- Two props hold up a robot's deck during service. Each folds away under the deck when it is closed.
- Pivot: an M5 screw through a rib, 14 mm below the deck's underside, with a 1 mm washer on each side of the prop. With the deck closed it lies 85 mm above the mast's bridge.
- The deck slides straight up and must stand 280 to 300 mm higher.
- Foot: a slot in the bridge, 12 × 4.5 mm, centred 70 mm aft of the pivot.
- At the pivot the deck slopes 2.4 degrees down toward the tail, and the bridge is level.
- Standing, the prop makes 77 degrees with the deck, which is 79.4 with the bridge, and must stop there by itself. Stowed, it makes 10 degrees.
- Load: the deck and its equipment weigh about 60 N, and one prop alone must hold them.
- 120 a year, dry inside the hood.

With the foot 70 mm aft, a 380 mm prop lifts the pivot to √(380² − 70²) = 373 mm, which raises the deck 288 mm.

A flat strip is enough. At 3 mm thick and 16 mm wide, pinned at both ends, it buckles at π² × 70,000 × 36/380² = 172 N, nearly three times the 60 N that one prop may have to carry. It is laser-cut from 5052-H32 and left bare.

The stop is part of the outline. A short heel runs back from the pivot, with its round end centred 25 mm away. At 77 degrees that end meets the deck's underside, so the prop swings no further and needs no separate catch.

The foot narrows to a tongue 10 mm wide and 8 mm long. It drops into the 12 mm slot, which leaves room for the prop's lean, and the 3 mm shoulder on its forward side carries the load on the bridge. The pivot hole is 5.3 mm.

CAD program (build123d, mm):

```python
"""Deck prop."""

import math
from functools import cache
from build123d import *

RIB_T = 3
PROP_DROP = 14
PROP_L = 380
PROP_W = 16
PROP_HEEL = 25
PROP_TONGUE = (8, 10)
PROP_SWING = (10, 77)


def polar(r, degrees):
    return r * math.cos(math.radians(degrees)), r * math.sin(math.radians(degrees))


@cache
def make_deck_prop():  # it swings down until its heel meets the raised deck, and its tongue stands in the mast's bridge
    lean = math.degrees(math.asin((PROP_DROP - PROP_W / 2) / PROP_HEEL))
    heel = polar(PROP_HEEL, 180 - lean + PROP_SWING[1])
    with BuildPart() as prop:
        with BuildSketch(Plane.XZ):
            Rectangle(PROP_L, PROP_W, align=(Align.MIN, Align.CENTER))
            SlotCenterPoint((heel[0] / 2, heel[1] / 2), heel, PROP_W)
            with Locations((PROP_L, 0)):
                RectangleRounded(2 * PROP_TONGUE[0], PROP_TONGUE[1], 2)
            Circle(5.3 / 2, mode=Mode.SUBTRACT)
        extrude(amount=RIB_T / 2, both=True)
    return prop.part


result = make_deck_prop()
```
